Behind each of the three spindles of a tilting rotary table for mills, this part closes the brake cylinder round the spindle's tail with an 80 by 100 by 7 mm shaft seal. From the cylinder's rear face, with its 125 mm bore, a 2 mm O-ring in a recess 1.5 mm deep round the bore's mouth, and six M6 threads on 142 mm, on one spindle a bearing's outer ring ends 6.2 mm inside and must not creep out, a 120 mm locknut turns up to 10 mm out, and the seal's land lies from 10 to 25 mm out; at 23 mm sits, on one spindle, an angle encoder for 20 arc-seconds with its own bearings, a coupling for 0.2 mm of radial travel, a 108 mm collar 2.5 mm long and four M4 screws on 118 mm, and on another two switch brackets with two such screws each. A motor case leaves 190 mm across, loads are slight, neither the bearing's grease nor coolant may pass, and 150 are needed a year.

With hardly any load, the cap can be aluminium 6061, turned from tube. One design serves all three spindles, so each cap has the seats for encoder and brackets.

A spigot 6 mm long centres it in the bearing's bore. It ends 0.2 mm short of the outer ring, which keeps the ring in without pressing on it. The room inside is 121.9 mm wide and clears the locknut by about 1 mm all round. The flange squeezes the O-ring round the spigot by 0.5 mm.

The seal sits from 13 to 20 mm out, on the spindle's land, against a 3 mm step. Outside it a recess of 108 by 3 mm centres the encoder's body. Clearances and the spindle bearing's play leave it 0.1 mm off centre at most, which its coupling takes; its own bearings keep the reading true.

Eight M4 threads on 118 mm take encoder or brackets. They end 1.6 mm short of the room inside, so nothing leaks through them. The six M6 heads are sunk 7 mm, so a bracket lies flat across them; an outside of 158 mm leaves 2.5 mm beyond their counterbores.

CAD program (FreeCAD, mm):

```python
"""Seal cap."""

import math

import FreeCAD as App
import Part
from FreeCAD import Vector

TIGHT = 0.03
WIDE_SLIP = 0.08  # clearance of the large pilots that an O-ring seals
BREAK = 0.5
DRILL_POINT = 118
REAR_BEARING = (90, 125, 23)
CAP_SUNK = 7
TAIL_SEAL = (80, 100, 7)
BACK_U = 207
CAP_U = 230
CAP_D = 158
CAP_CIRCLE = 142
CAP_TAPS = 118
CAP_SPIGOT = 6
CAP_RECESS = (108, 3)
CAP_SHELF = CAP_U - CAP_RECESS[1] - TAIL_SEAL[2]
REAR_SEAT = REAR_BEARING[1] - TIGHT
CAP_T = CAP_U - BACK_U
PITCH = {3: 0.5, 4: 0.7, 5: 0.8, 6: 1, 8: 1.25, 10: 1.5, 12: 1.75, 16: 2, 24: 3}
CLEAR = {3: 3.4, 4: 4.5, 5: 5.5, 6: 6.6, 8: 9, 10: 11, 12: 13.5, 16: 17.5}
CAP_HEAD = {3: (5.5, 2.5), 4: (7, 3), 5: (8.5, 4), 6: (10, 5), 8: (13, 6), 10: (16, 8), 12: (18, 10), 16: (24, 14)}


def polar(r, angle):
    return r * math.cos(math.radians(angle)), r * math.sin(math.radians(angle))


def circle(d, count, z=0, start=0):
    return [Vector(*polar(d / 2, start + 360 * k / count), z) for k in range(count)]


def raised(places, by):
    return [p + Vector(0, 0, by) for p in places]


CAP_HOLES, CAP_TAP_HOLES = circle(CAP_CIRCLE, 6), circle(CAP_TAPS, 8, 0, 22.5)


def turned(*points):
    """A profile of (radius, z), revolved about z; a third number chamfers that corner."""
    outline = []
    for k, (r, z, *size) in enumerate(points):
        corner = Vector(r, 0, z)
        if size:
            for other in (points[k - 1], points[(k + 1) % len(points)]):
                along = (Vector(other[0], 0, other[1]) - corner).normalize()
                outline.append(corner + along * size[0])
        else:
            outline.append(corner)
    profile = Part.Face(Part.makePolygon(outline + outline[:1]))
    return Part.makeSolid(profile.revolve(Vector(0, 0, 0), Vector(0, 0, 1), 360))


def drill(body, places, d, depth):
    return body.cut([Part.makeCylinder(d / 2, depth, p - Vector(0, 0, depth)) for p in places])


def tap(body, places, size, depth):
    """A blind thread; the core hole goes two pitches further and ends in the drill's point."""
    pitch = PITCH[size]
    core, floor = round(size - pitch, 1) / 2, -depth - 2 * pitch
    hole = turned((0, 0), (size / 2, 0), (size / 2, -depth), (core, -depth - pitch / 2), (core, floor),
                  (0, floor - core / math.tan(math.radians(DRILL_POINT / 2))))
    return body.cut([hole.translated(p) for p in places])


def counterbore(body, places, size, depth, sunk):
    body = drill(body, places, CLEAR[size], depth)
    return drill(body, places, CAP_HEAD[size][0] + (2 if size >= 10 else 1), sunk)


seat, spigot, shelf, recess, floor = TAIL_SEAL[1] / 2, (REAR_SEAT - WIDE_SLIP) / 2, CAP_SHELF - BACK_U, CAP_RECESS[0] / 2, CAP_T - CAP_RECESS[1]
cap = turned((spigot - 1.5, -CAP_SPIGOT), (spigot, -CAP_SPIGOT, BREAK), (spigot, 0), (CAP_D / 2, 0, BREAK), (CAP_D / 2, CAP_T, 1), (recess, CAP_T, BREAK),
             (recess, floor), (seat, floor, BREAK), (seat, shelf), (seat - 3, shelf), (seat - 3, shelf - 2), (spigot - 1.5, shelf - 2))
cap = counterbore(cap, raised(CAP_HOLES, CAP_T), 6, CAP_T, CAP_SUNK)
cap = tap(cap, raised(CAP_TAP_HOLES, CAP_T), 4, 8)

result = cap
Part.show(result)
```
